A robotic mower's rear wheel needs a rim between its hub motor and its rubber tyre, 20,000 a year, for wet grass, 15 N m of peak torque and 147 N of wheel load. Measured inward from the tyre's outer face, the motor's 204 mm flange offers its seat at 82 mm, with six 4.2 mm screws from behind on an 84 mm radius, and its 140 mm drum reaches out to 27 mm. The tyre is 234 mm across and 85 mm wide, with a free bore of about 206 mm that is to be stretched by 2.2 mm all round, twelve keyways 3 mm wide, and a lip that covers the rim's face at 9.5 mm; a cap is held by three 2.9 mm screws on a 12 mm radius, with its bosses ending at 18 mm.

The tyre's stretch sets the barrel at 210 mm, tapering slightly outward so that it leaves the mould. Stretch alone might creep round under torque, so twelve keys, 2.5 mm high, lock the tyre. At 15 N m each carries only 15 / 0.105 / 12 = 12 N.

Glass-filled polypropylene stands wet grass and moulds the whole rim in one shot, with a 2.5 mm barrel and a 3 mm web. Six columns run back from the web to the motor's flange and take the screws. They stand about 9 mm clear of the drum, and a rib ties each one to the barrel, so wheel load reaches the flange directly. The ribs' outer ends start at 103.5 mm radius at the web, because draft draws them in by 0.7 mm on the way back. From 103 mm they would part from the barrel over the last 7 mm before the flange, by up to 0.15 mm, and so thin a slit can't be moulded. From 103.5 mm they still reach 0.3 mm into the barrel at their tips.

The middle of the web is dished to 18 mm, where the cap's bosses land. That still leaves 6 mm to the end of the drum. Long cores from the front keep the columns from becoming thick lumps.

The part in build123d (millimetres):

```python
"""Rear rim. z runs outward from the tyre's outer face, so depths inward are negative."""

import math
from functools import cache
from build123d import *

def ring_of(radius, count, start=0):
    return [(radius * math.cos(a), radius * math.sin(a)) for a in (math.radians(start + 360 * k / count) for k in range(count))]


WALL = 3
THIN = 2.5
BIG_PILOT = 3.3
BIG_BOSS = 8.4
SMALL_HOLE = 3.2
WHEELS = {  # radius, width, cap radius, lugs a row, motor drum radius, rim screws' radius, motor seat behind the face
    "front": dict(r=95, w=72, cap=74, lugs=16, drum=52, screws=64, seat=101),
    "rear": dict(r=117, w=85, cap=94, lugs=18, drum=70, screws=84, seat=111)}
LUG_H = 4.5
TREAD = 7.5
RIM_WEB = -9.5
RIM_DISH = -18
CAP_SCREWS = ring_of(12, 3)


def outline(points, r=0):
    """Sketch of a polygon with round corners."""
    turn = sum(a[0] * b[1] - a[1] * b[0] for a, b in zip(points, [*points[1:], points[0]]))
    with BuildSketch() as sketch:
        Polygon(*(points if turn > 0 else points[::-1]), align=None)
        if r:
            fillet(sketch.vertices(), r)
    return sketch.sketch.face()


def rect(x0, x1, y0, y1, r=0):
    return outline([(x0, y0), (x1, y0), (x1, y1), (x0, y1)], r)


def prism(sketch, z0, z1, draft=0, on=Plane.XY):
    """The sketch at height z0 of a plane, extruded to z1; it narrows on the way by the draft (widens, if that is negative)."""
    high = abs(z1 - z0)
    if draft < 0:
        return prism(Face(sketch.outer_wire().offset_2d(high * math.tan(math.radians(-draft)), Kind.INTERSECTION)), z1, z0, -draft, on)
    if sketch.normal_at().Z < 0:
        sketch = sketch.mirror(Plane.XY)
    solid = Solid.extrude_taper(sketch, (0, 0, high), draft) if draft else Solid.extrude(sketch, (0, 0, high))
    return on.location * Pos(0, 0, z0) * (solid if (z1 - z0) * solid.center().Z > 0 else solid.mirror(Plane.XY))


def pin(d, at, z0, z1, draft=0, on=Plane.XY):
    """A cylinder, or a cone that has the diameter d at z0 and narrows toward z1."""
    high = abs(z1 - z0)
    seat = Plane(origin=(*at, z0), x_dir=(1, 0, 0), z_dir=(0, 0, z1 - z0))
    tip = d / 2 - high * math.tan(math.radians(draft))
    return on.location * (Solid.make_cone(d / 2, tip, high, seat) if draft else Solid.make_cylinder(d / 2, high, seat))


def pins(d, places, z0, z1, draft=0, on=Plane.XY):
    return [pin(d, at, z0, z1, draft, on) for at in places]


def cut(solids):
    add(solids, mode=Mode.SUBTRACT)


def rib(a, b, root, tip, t=2, on=Plane.XY):
    """A rib from a to b, t thick at its root."""
    run = (Vector(*b) - Vector(*a)).normalized()
    x, y = -run.Y * t / 2, run.X * t / 2
    return prism(outline([(a[0] - x, a[1] - y), (b[0] - x, b[1] - y), (b[0] + x, b[1] + y), (a[0] + x, a[1] + y)]), root, tip, 0.6, on)


def rim_radius(wheel):
    return wheel["r"] - LUG_H - TREAD


def rim_keys(wheel, root=2):
    return [Rot(0, 0, 30 * k + 15) * prism(rect(rim_radius(wheel) - root, rim_radius(wheel) + 2.5, -1.5, 1.5), -wheel["w"], RIM_WEB - 4, 0.55) for k in range(12)]


@cache
def make_rim(size):
    wheel = WHEELS[size]
    w, r, at = wheel["w"], rim_radius(wheel), wheel["screws"]
    with BuildPart() as rim:
        add(pin(2 * r, (0, 0), -w, RIM_WEB, 0.6))
        add(rim_keys(wheel))
        cut(pin(2 * (r - THIN), (0, 0), -w, RIM_WEB - WALL, 0.6))
        add(pin(56, (0, 0), RIM_WEB - WALL, RIM_DISH - WALL, 30))
        cut(pin(52, (0, 0), RIM_WEB, RIM_DISH, 30))
        add(pins(BIG_BOSS + 1.4, ring_of(at, 6), RIM_WEB - WALL, -w + WALL, 0.6))
        add([Rot(0, 0, 60 * k) * rib((at + 3, 0), (r - 1.5, 0), RIM_WEB - WALL, -w + WALL + 2, 3) for k in range(6)])  # deep enough in the barrel to stay joined despite their draft
        cut(pins(5.6, ring_of(at, 6), RIM_WEB, -w + WALL + 17, 0.6) + pins(BIG_PILOT, ring_of(at, 6), -w + WALL, -w + WALL + 15))
        cut(pins(SMALL_HOLE, CAP_SCREWS, RIM_DISH, RIM_DISH - WALL))
    return rim.part


result = make_rim('rear')
```
